Each main finger of a 1,600 A breaker needs a tip that carries its share of the load current: 360 A, continuously.

- The finger is copper, 8 wide, and its neighbours follow at 8.4 pitch. Its nose is 16 long, with 1 mm radii at both ends.
- With the breaker closed, the nose stands 4.0 above the fixed contact, which is silver tin oxide, 16 long.
- The finger presses with 32 to 34 N.
- A separate contact closes earlier and opens later, so this one sees no normal switching arc. It must still not weld in a fault.
- Connections may reach 105 °C.

Twelve go in a breaker, so 14,400 are needed a year.

Because another contact takes the arc, this tip can be chosen for low resistance. Silver-nickel suits that, and it is unlike the silver tin oxide opposite, which helps against welding. At an estimated 85 µΩ it loses 360² × 85 µΩ = 11 W, a figure still to be tested.

With 14,400 a year in a plain shape, pressing powder and sintering wastes no silver. The tip is a block 4 mm thick, which fills the gap under the nose. It is 14 mm long, 1 mm inside each end of the nose, so it clears the end radii and its whole back can be brazed. At 7.6 mm wide it stays 0.2 mm inside each side of the finger and 0.8 mm from the next tip. The four upright corners have a 1 mm radius.

The part in build123d (millimetres):

```python
"""Moving contact."""

from functools import cache
from build123d import *

TIP_L = 16
TIP_W = 7.6
TIP_T = 4


def patch(xs, ys, r=0):
    """A rectangle between two pairs of limits."""
    with BuildSketch() as sketch:
        with Locations((sum(xs) / 2, sum(ys) / 2)):
            Rectangle(abs(xs[1] - xs[0]), abs(ys[1] - ys[0]))
        if r:
            fillet(sketch.vertices(), r)
    return sketch.sketch


def about(size, middle=0):
    return middle - size / 2, middle + size / 2


def along(axis, sketch, limits, mode=Mode.ADD):
    """Extrudes a sketch between two limits. Along X it lies in (Y, Z), along Y in (X, Z), along Z in (X, Y)."""
    low, high = sorted(limits)
    plane = {"X": Plane.YZ.offset(low), "Y": Plane.XZ.offset(-high), "Z": Plane.XY.offset(low)}[axis]
    extrude(plane * sketch, high - low, dir=plane.z_dir, mode=mode)


def contact_tip(wide, long):
    with BuildPart() as contact:
        along("Z", patch(about(wide), about(long), 1), (0, TIP_T))
    return contact.part


@cache
def make_moving_contact():
    """Silver-nickel, which carries the load current: 85 micro-ohm at 33 N."""
    return contact_tip(TIP_W, TIP_L - 2)


result = make_moving_contact()
```
